- Holds one end of a thin steel cover strip down on the end plate of a linear axis. The strip stands still while a carriage runs along it.
- Strip: 112 wide, 0.3 thick, with screw holes 37.5 either side of its centreline.
- End plates: the strip lies on their top edges, which are 14 deep at one end of the axis and 12 at the other. Each has two M3 threads, 75 apart and 7.5 deep, midway across the edge.
- Room: at one end of the axis the carriage's nose can just reach over it when the buffers are squeezed, so everything, screw heads included, stays within 4.5 above the strip.
- Load: light lengthwise drag from rollers and wipers.
- Indoors, dust and dry chips.
- 600 a year, two per axis.

The job is to spread two screws' grip over the whole width of a thin strip. A flat bar does that: 112 long like the strip, and 12 wide, so one part suits both end plates and lies flush on the narrower.

I laser-cut it from 1.5 mm stainless 304, which needs no paint where chips get swept. With a low button head of 1.65 the stack is 3.15 high, inside the 4.5 allowed under the carriage's nose. Two 3.4 holes, 75 apart, match the threads. The corners are rounded 0.5 and the part is tumbled, since hands come near it when the strip is changed.

The model, in CadQuery:

```python
"""Strip clamp."""

import cadquery as cq

CLEAR = {3: 3.4, 4: 4.5, 5: 5.5, 6: 6.6}
STRIP_W = 112
STRIP_CLAMP_W = 12
STRIP_CLAMP_T = 1.5
STRIP_SCREW_Y = 37.5

result = (
    cq.Workplane("XY")
    .rect(STRIP_CLAMP_W, STRIP_W)
    .extrude(STRIP_CLAMP_T)
    .edges("|Z")
    .fillet(0.5)
    .faces(">Z")
    .workplane(origin=(0, 0, STRIP_CLAMP_T))
    .pushPoints([(0, s * STRIP_SCREW_Y) for s in (-1, 1)])
    .hole(CLEAR[3])
)
```
